A reader's Ø6 mm rod, with up to 80 N, must crush a buffer dome in a cartridge through this part. Measured up from the dome's flange, the dome is 2.1 mm high, Ø12.4 at its foot and Ø9.8 on top, and a deck with a Ø7.4 opening has its underside at 8.5. Between them is a round sleeve, Ø13.5 at the deck and Ø13.6 at its foot. The part travels 2.1 mm down, once, and must not fall out through the opening when the cartridge is turned over. A sharp moulded point stands just under the dome's centre and should not be struck.

The rod is narrower than the dome, so the part has to spread its push. A foot Ø13.2 and 1.2 mm thick covers the dome, but for the eye and a sliver 0.2 mm wide at the gate's flat, and a cup with a 6.6 mm bore takes the rod. Round the rod's edge the foot sees 80 / (π × 6 × 1.2) = 3.5 MPa in shear, little for PP.

The body is Ø9, too wide for the Ø7.4 opening, so the deck keeps it in. At 6.1 mm high it rests on the dome with 0.3 mm left under the deck.

Six fins, 0.8 mm thick at the top, guide it in the sleeve with about 0.25 mm a side; a solid body of that width would be thick and sink in moulding. A Ø2 eye in the foot clears the point. It is injection-moulded, with a flat 0.6 mm deep on the foot, where the gate's scar can't rub on the sleeve.

The part in OpenSCAD (millimetres):

```openscad
// Buffer plunger. A cup for the reader's push rod, on a foot that covers the dome; six fins guide it, and its eye clears the piercer.
// z = 0 is the underside of the foot, which rests on the dome's top, 2.1 mm above the dome's flange.

$fn = 96;

HEIGHT = 15;
LABEL_T = 0.2;
LID_H = 2.8;  // the layers under the housing
PLATE_T = 2.2;
HOUSING_H = HEIGHT - LID_H - PLATE_T - LABEL_T;
WALL = 1.3;
INNER_WALL = 1.2;
DRAFT = 0.5;
ROOT_R = 0.4;
EYE_D = 2;
DOME_H = 2.1;
PLUNGER_D = 9;
FOOT_D = 13.2;
FIN_T = 0.8;
GATE_FLAT = 0.6;
END_PLAY = 0.3;
PLUNGER_H = HOUSING_H - WALL - END_PLAY - DOME_H;
eps = 0.01;

// How far a drafted side moves over the height h.
function lean(h) = h * tan(DRAFT);

// A guide right across the plunger; its sides lean out on the way down into the foot.
module guide() {
    low = INNER_WALL - eps;
    h = PLUNGER_H - low;
    x = (FOOT_D - FIN_T / 4 - FIN_T) / 2;
    hull()
        for (side = [-1, 1])
            translate([side * x, 0, low])
                cylinder(h = h, r1 = FIN_T / 2 + lean(h), r2 = FIN_T / 2);
}

// Foot and cup in one section, with the eye open and both roots rounded.
module cup() {
    outer = PLUNGER_D / 2;
    inner = outer - INNER_WALL;
    d = lean(PLUNGER_H - INNER_WALL);
    rotate_extrude()
        offset(r = -ROOT_R) offset(delta = ROOT_R)
            polygon([
                [EYE_D / 2, 0],
                [FOOT_D / 2, 0],
                [FOOT_D / 2, INNER_WALL],
                [outer + d, INNER_WALL],
                [outer, PLUNGER_H],
                [inner, PLUNGER_H],
                [inner - d, INNER_WALL],
                [EYE_D / 2, INNER_WALL]
            ]);
}

module fins() {
    difference() {
        for (a = [30, 150, 270])
            rotate([0, 0, a]) guide();
        // the fins end inside the cup's wall
        cylinder(h = PLUNGER_H + 1, d = PLUNGER_D - INNER_WALL);
    }
}

difference() {
    union() {
        cup();
        fins();
    }
    // a flat keeps the gate's scar off the sleeve
    translate([GATE_FLAT - FOOT_D / 2 - FOOT_D, -FOOT_D, -1])
        cube([FOOT_D, 2 * FOOT_D, PLUNGER_H + 2]);
}
```
